- The white back of a cleaning robot, between a base cover and a light strip. It carries the power button and leaves room for two exhaust vents.
- Heights are from the floor; x from the centreline, y forward from mid-body, in mm.
- The base cover ends at 382, the strip begins at 675.2 at the rear, rising to 675.9 at the side panels. The outer face runs flush with both: half width 229 and y −325 below, 222 and −307 above. Where they meet this panel, the side panels begin at y −209 below and −208 above.
- Vents: 140 across, 16 deep, faces centred at (±134, −303), height 495, each turned 13° outward. They come off to the rear.
- Button: 22 mm barrel, 29 mm bezel, at height 492, y −312.
- Frame: M5 threads at (±165, −243), height 655, for low-head shoulder screws: shoulder 8 across and 2.5 long, head 13. Studs at (±110, −298) with 5 mm necks, free from 382.5 to 387.9.
- Loads: a thumb on the button, knocks from legs.
- 2,000 a year; removable for service.

A doubly curved visible skin at this volume is an injection moulding: ABS, 3 mm thick, drawn off to the rear.

The vents are flat and the skin is not. A conical dish round each opening brings the skin within about 1 mm of the vent's plane, where the opening is 145.2 mm across, 2.6 mm clear all round. The openings are cut along the draw, so they need no slides. But the vents run in at 13° to the draw. On the inboard side the gap closes to 1.8 mm at the dish's inner edge, 4 mm behind the vent's face, and to 1.6 mm as a vent is drawn out. With only 1.6 mm at the face, it would close to 0.4 and 0.2 mm; the 0.25 mm play of the screw eyes could use that up, and the vent would rub or jam. The button has a 34 mm flat seat in a dish of its own, with a 22.3 mm hole.

Four tabs, 2.3 mm thick at the studs and screws, hold the panel. Draft thickens their roots to 2.7 mm below and 3.3 mm above, where a 3 mm skin hides no more than about 1.8 mm, so on the full skin they would leave sink marks on the white face. Round each root, a groove about 3 mm wide therefore thins the skin by 1 mm from inside. The largest ball that fits into the joint is then about 2.9 mm across below and 3.4 mm above, in place of 3.6 and 3.9 mm; a 1.8 mm tab on the full skin has 3.3 mm. A light spark-eroded texture outside, VDI 3400 Ref 27, hides what is left; the skin's sides lean over 2° to the draw, which is enough for it. The designers of the other white covers and of the vents are asked for the same texture, so that the faces match. The lower two are forks that slide onto the studs from behind, with 1.5 mm of play above and below. The upper two are screwed to the deck and alone set the height, so the spacing of the decks cannot strain the panel.

The 8.5 mm screw eyes lie across the draw and are drilled in a jig. The lower edge stays 1.5 mm above the base cover.

The model, in CadQuery:

```python
"""Rear panel."""

import math
import cadquery as cq

WALL = 3
FAR = 1000
COVE, ROOT_R = WALL / 2, WALL / 3  # radii in a moulding's inside corners; the smaller one behind a face that shows, lest it sink
HULL_BACK = -207
TAIL_ROWS = [(370, 229, -325), (540, 225, -318), (710, 221, -304)]  # z, half width, tail
TAIL_MID, TAIL_FULL, TAIL_EDGE = -185, 0.55, HULL_BACK - 4
WAIST_Z = 382
STRIP_Z = 675
VENT_X = 134
VENT_Y = -303
VENT_Z = 495
VENT_YAW = 13
VENT_D = 140
BUTTON_Y, BUTTON_Z, PANEL_HOLE = -312, 492, 22.3  # IEC 60947-5-1 D22 mounting hole
MID_Z = 375
TOP_Z = 655
TAB_W = 24
TAB_T = 2.4
TAB_LIP = 8
TAB_DRAFT = 0.55
RELIEF, RELIEF_W = 1, 3  # a groove inside the skin round each tab's root, lest it sink: depth, width; the texture outside, VDI 3400 Ref 27, isn't drawn
STUD_H = 9
STUD_PLAY = 1.5  # over and under a tab on a tall stud: only one deck sets a cover's height
EYE_D = 8.5
EYE_LIP = 11
REAR_TABS = [(s * x, y, z) for s in (1, -1) for x, y, z in ((110, -298, MID_Z + STUD_H), (165, -243, TOP_Z))]


def tan(degrees):
    return math.tan(math.radians(degrees))


def quadrant(z, half, mid, end, full):
    """A quarter of a plan from the flank to the nose or tail; full runs from 0, an ellipse, to 1, nearly square."""
    a, b, c = 0.33 + 0.57 * full, 0.63 + 0.37 * full, 0.87 + 0.13 * full
    return cq.Edge.makeBezier([cq.Vector(half * u, mid + (end - mid) * v, z) for u, v in ((1, 0), (1, a), (c, b), (b, c), (a, 1), (0, 1))])


def tail_plan(z, half, tail, full):
    return cq.Wire.assembleEdges([
        quadrant(z, half, TAIL_MID, tail, full),
        quadrant(z, -half, TAIL_MID, tail, full),
        cq.Edge.makeLine(cq.Vector(-half, TAIL_MID, z), cq.Vector(half, TAIL_MID, z)),
    ])


def tail(under):
    return cq.Workplane(obj=cq.Solid.makeLoft([tail_plan(z, half - under, y + under, TAIL_FULL) for z, half, y in TAIL_ROWS]))


def screwed(places):
    return [p for p in places if p[2] == TOP_Z]


def on_tab(body, place):
    """Put a body on a tab's seat; its x points to the tail."""
    return cq.Workplane(obj=body.val().moved(cq.Plane(place, (0, -1, 0), (0, 0, 1)).location))


def tab_plate(lip, corner):
    root, tip = TAB_W / 2 + 1, TAB_W / 2
    return (
        cq.Workplane("XY").workplane(offset=-2)
        .polyline([(70, root), (-lip, tip), (-lip, -tip), (70, -root)]).close()
        .extrude(7)
        .edges("|Z and <X").fillet(corner)
    )


def tabs(places, within):
    """Tabs on the inside of a cover: whole where they are screwed, and forked for a stud."""
    whole = tab_plate(EYE_LIP, 8)
    slot = (
        cq.Workplane("XY").workplane(offset=-3)
        .polyline([(-TAB_LIP, 3.1), (3, 2.7), (3, -2.7), (-TAB_LIP, -3.1)]).close()
        .extrude(9)
    )
    fork = (
        tab_plate(TAB_LIP, 3)
        .cut(slot)
        .edges(cq.selectors.BoxSelector((-TAB_LIP - 1, -4, 0), (-TAB_LIP + 1, 4, 3))).fillet(1)
        .edges(cq.selectors.BoxSelector((2, -4, 0), (4, 4, 3))).fillet(2.4)
    )
    lean = tan(TAB_DRAFT)
    wedge = (
        cq.Workplane("XZ")
        .polyline([(-12, 23 * lean), (71, -60 * lean), (71, TAB_T + 71 * lean), (-12, TAB_T - 12 * lean)]).close()
        .extrude(20, both=True)
    )
    return [on_tab((whole if place in screwed(places) else fork).intersect(wedge), place).intersect(within) for place in places]


def root_reliefs(places):
    """Grooves inside the skin round the roots of tabs; they widen toward the core, which draws off forward."""
    gain, wide = 71 * tan(TAB_DRAFT), TAB_W / 2 + 1 + RELIEF_W
    plan = [(0, wide + gain), (71, wide), (71, -wide), (0, -wide - gain)]
    side = [(0, -RELIEF_W - gain), (71, -RELIEF_W), (71, TAB_T + RELIEF_W), (0, TAB_T + RELIEF_W + gain)]
    relief = (
        cq.Workplane("XY").polyline(plan).close().extrude(10, both=True)
        .intersect(cq.Workplane("XZ").polyline(side).close().extrude(20, both=True))
    )
    within = tail(WALL - RELIEF)
    return [on_tab(relief, place).intersect(within) for place in places]


def vent_plane(side):
    """On a vent's face; x points to the robot's flank, z out."""
    yaw = math.radians(VENT_YAW)
    return cq.Plane((side * VENT_X, VENT_Y, VENT_Z), (side * math.cos(yaw), math.sin(yaw), 0), (side * math.sin(yaw), -math.cos(yaw), 0))


def rear_body(under):
    """The tail with recesses for the vents and the button, their floors rounded."""
    dish = cq.Solid.makeCone((VENT_D - 15 + 2.7 * under) / 2, (VENT_D + 48 + 2.7 * under) / 2, 35, cq.Vector(0, 0, -10), cq.Vector(0, 0, 1))
    button = cq.Solid.makeCone((34 + 0.8 * under) / 2, (74 + 0.8 * under) / 2, 20, cq.Vector(0, BUTTON_Y + under, BUTTON_Z), cq.Vector(0, -1, 0))
    return (
        tail(under)
        .cut(cq.Workplane(obj=dish.moved(vent_plane(1).location)))
        .cut(cq.Workplane(obj=dish.moved(vent_plane(-1).location)))
        .cut(cq.Workplane(obj=button))
        .edges("%CIRCLE").fillet(COVE + under)
    )


def vent_opening(side):
    """Cut along the draw, askew to the vent: of the gap of 2.6 at the vent's face, 1.6 is left at the tightest place."""
    rim = cq.Workplane(vent_plane(side)).circle(VENT_D / 2 + 2.6).val().translate(cq.Vector(0, 40, 0))
    return cq.Workplane(obj=cq.Solid.extrudeLinear(rim, [], cq.Vector(0, -90, 0)))


def band(z0, z1):
    """The field of a rear cover, which ends at the side panels."""
    return cq.Workplane("XY").box(2 * FAR, FAR + TAIL_EDGE, z1 - z0, centered=(True, False, False)).translate((0, -FAR, z0))


def rear_moulding():
    # the recesses' mouths are rounded on the wall's inner face
    core = rear_body(WALL).faces("%CONE").edges("%BSPLINE").fillet(ROOT_R)
    button_hole = cq.Solid.makeCylinder(PANEL_HOLE / 2, 20, cq.Vector(0, BUTTON_Y - 5, BUTTON_Z), cq.Vector(0, 1, 0))
    panel = (
        rear_body(0)
        .cut(core)
        .intersect(band(WAIST_Z + STUD_PLAY, STRIP_Z))
        .cut(vent_opening(1))
        .cut(vent_opening(-1))
        .cut(cq.Workplane(obj=button_hole))
    )
    for relief in root_reliefs(REAR_TABS):
        panel = panel.cut(relief)
    for tab in tabs(REAR_TABS, tail(WALL / 2)):
        panel = panel.union(tab)
    return panel


eyes = (
    cq.Workplane("XY", origin=(0, 0, TOP_Z - 1))
    .pushPoints([(x, y) for x, y, z in screwed(REAR_TABS)])
    .circle(EYE_D / 2)
    .extrude(TAB_T + 2)
)

result = rear_moulding().cut(eyes)
```
